- Connects a servo horn to the sliding pin that holds a drone's cargo.
- The pin is 8 mm thick. Its end has a fork 3.2 mm wide and 9 mm deep, with a 3 mm steel dowel across it, 4 mm from the end.
- The horn carries a 4 mm shoulder screw, shoulder 4 mm long, at 10.5 mm from its axis.
- Horn axis and pin lie in one plane. With the hook shut, the dowel is 40.5 mm from the horn axis; to open, the horn turns 150° and must draw the pin about 20 mm toward itself.
- A push on the shut pin must not turn the horn.
- Pull: 180 N in hover, 400 N at full thrust.
- Rain and dust, no greasing. 200 a year.

For the shut pin to lock itself, horn and link must stand in line. With the horn pointing at the pin, that leaves 40.5 - 10.5 = 30 mm between the eyes, and 150° of swing then gives the 20 mm.

Phosphor bronze runs on the steel dowel and screw without grease and doesn't rust. A flat link is simply laser-cut from 3 mm sheet, which leaves 0.2 mm of play in the fork. Laser edges are too rough for a bearing, so both eyes are reamed in a jig, 0.1 mm over their pins.

The link is 8 mm wide with round ends. Their 4 mm radius clears the fork's floor, 5 mm behind the dowel, as the link tilts. Beside the larger eye 11.7 mm² remain: 400 N gives 34 MPa.

The model, in CadQuery:

```python
"""Release link. A dry ring with 30 kg on it holds the pin with 180 N, which takes 2.1 N m at the horn."""

import cadquery as cq

RELEASE_DOWEL = 3
LINK_L, LINK_W, LINK_T, LINK_PLAY = 30, 8, 3, 0.1
CRANK_PIN = (4, 4, 3.5)


def link_holes():
    """Place and diameter of the eyes for the pin's dowel and the horn's screw."""
    return [(0, RELEASE_DOWEL + LINK_PLAY), (LINK_L, CRANK_PIN[0] + LINK_PLAY)]


link = cq.Workplane("XY").center(LINK_L / 2, 0).slot2D(LINK_L + LINK_W, LINK_W).extrude(LINK_T)
for x, diameter in link_holes():
    link = link.cut(cq.Workplane("XY").center(x, 0).circle(diameter / 2).extrude(LINK_T))

result = link
```
